The chuck holds a 200 mm SEMI M1 wafer flat by vacuum while it is swept about at up to 13 m/s². The wafer lies on a bought disc of porous aluminium, 194 mm across and 3 mm thick, with three openings 19.2 x 11.2 mm. Below, the chuck rests on four 16 mm pads. Three have M4 threads, at 108 mm radius and 35°, 145° and 270°; the fourth, at 72 mm and 90°, delivers the vacuum through an O-ring. Three fixed 4 mm pins come up through the disc's openings at 56 mm radius, at 90°, 210° and 330°, to lift the wafer off, and the chuck turns about 4° each way round them. Keep it within 260 mm across and 10 mm high. It works in clean room air, and 40 are built a year.

The porous disc is aluminium, so the body is too: both grow alike with heat and the wafer's seat stays flat. It is milled from 6061, 254 mm across and 7.5 mm thick, then anodised.

The disc is glued into a recess 3 mm deep, which brings it nearly level with the rim. The whole face is then lapped flat, since a disc left proud would hold the wafer off the rim. The recess is 194.1 mm wide with a small lead-in, so a 200 mm wafer overlaps the rim by about 2.4 mm, or 1.2 mm at its notch, and seals there.

Vacuum enters through a 2 mm hole over the port. Three ring grooves joined by three spokes, 4.5 mm wide and 0.5 mm deep, spread it under the disc, and 4 mm of metal remains below them.

The pins need open slots, 14 x 6 mm, which would leak. Each slot therefore stands in an island 2.5 mm wide all round that rises level with the face and seals against the wafer. The three screws sit outside the wafer's edge with their heads sunk 4.3 mm, so the chuck comes off from above.

The model, in CadQuery:

```python
"""Chuck. Heights count from the top of the stage's granite: the underside, which rests on the pads, is z = 237.5."""

import math
import cadquery as cq

CLEARANCE = {2.5: 2.9, 3: 3.4, 4: 4.5, 5: 5.5, 6: 6.6, 8: 9}  # ISO 273 medium
COUNTERBORE = {2.5: 5.2, 3: 6.5, 4: 8, 5: 9.5, 6: 11, 8: 14.5}
SUNK = {"chuck": 4.3}  # depths of the counterbores
LEAD_IN, EDGE = 0.5, 1
BOND = 0.1
TURN_Z = 228
TURN_T = 8
SEAT_H = 1.5
SEAT_R = 108
SEAT_ANGLES = (35, 145, 270)  # uneven, so that the chuck goes on one way only
PORT_R = 72
CHUCK_R, CHUCK_TOP = 127, 245
FACE_D, FACE_T = 194, 3  # porous, and of aluminium like the chuck; a 200 mm SEMI M1 wafer seals on the land round it
PIN_R = 56
PIN_ANGLE = 90
PIN_SLOT, PIN_LAND = (14, 6), 2.5  # for 4 degrees of turn each way
GROOVE, GROOVE_RINGS = (4.5, 0.5), (30, PORT_R, 88)  # they spread the vacuum under the face
CHUCK_Z = TURN_Z + TURN_T + SEAT_H


def polar(r, angle):
    return r * math.cos(math.radians(angle)), r * math.sin(math.radians(angle))


SEATS = [polar(SEAT_R, angle) for angle in SEAT_ANGLES]
PIN_ISLAND = [size + 2 * PIN_LAND for size in PIN_SLOT]

width, depth = GROOVE
floor_z = CHUCK_TOP - FACE_T
pocket_r = (FACE_D + BOND) / 2

top = cq.Workplane("XY", origin=(0, 0, CHUCK_TOP))
floor = cq.Workplane("XY", origin=(0, 0, floor_z))

# the disc, with its chamfered edges and the pocket for the porous face
chuck = (
    cq.Workplane("XZ")
    .polyline([
        (0, CHUCK_Z),
        (CHUCK_R - EDGE, CHUCK_Z),
        (CHUCK_R, CHUCK_Z + EDGE),
        (CHUCK_R, CHUCK_TOP - EDGE),
        (CHUCK_R - EDGE, CHUCK_TOP),
        (pocket_r + LEAD_IN, CHUCK_TOP),
        (pocket_r, CHUCK_TOP - LEAD_IN),
        (pocket_r, floor_z),
        (0, floor_z),
    ])
    .close()
    .revolve(360, (0, 0, 0), (0, 1, 0))
)

# these lands keep the vacuum from the pins' slots
lands = floor.polarArray(PIN_R, PIN_ANGLE, 360, 3).slot2D(*PIN_ISLAND, angle=90).extrude(FACE_T)
pin_slots = top.polarArray(PIN_R, PIN_ANGLE, 360, 3).slot2D(*PIN_SLOT, angle=90).extrude(CHUCK_Z - CHUCK_TOP)
chuck = chuck.union(lands).cut(pin_slots)

grooves = (
    floor.polarArray((GROOVE_RINGS[0] + GROOVE_RINGS[-1]) / 2, 30, 360, 3)
    .rect(GROOVE_RINGS[-1] - GROOVE_RINGS[0], width)
    .extrude(-depth)
)
for r in GROOVE_RINGS:
    grooves = grooves.union(floor.circle(r + width / 2).circle(r - width / 2).extrude(-depth))
chuck = chuck.cut(grooves)

chuck = (
    chuck.copyWorkplane(top)
    .pushPoints([(0, PORT_R)])
    .hole(2)
    .pushPoints(SEATS)
    .cboreHole(CLEARANCE[4], COUNTERBORE[4], SUNK["chuck"])
)

result = chuck
```
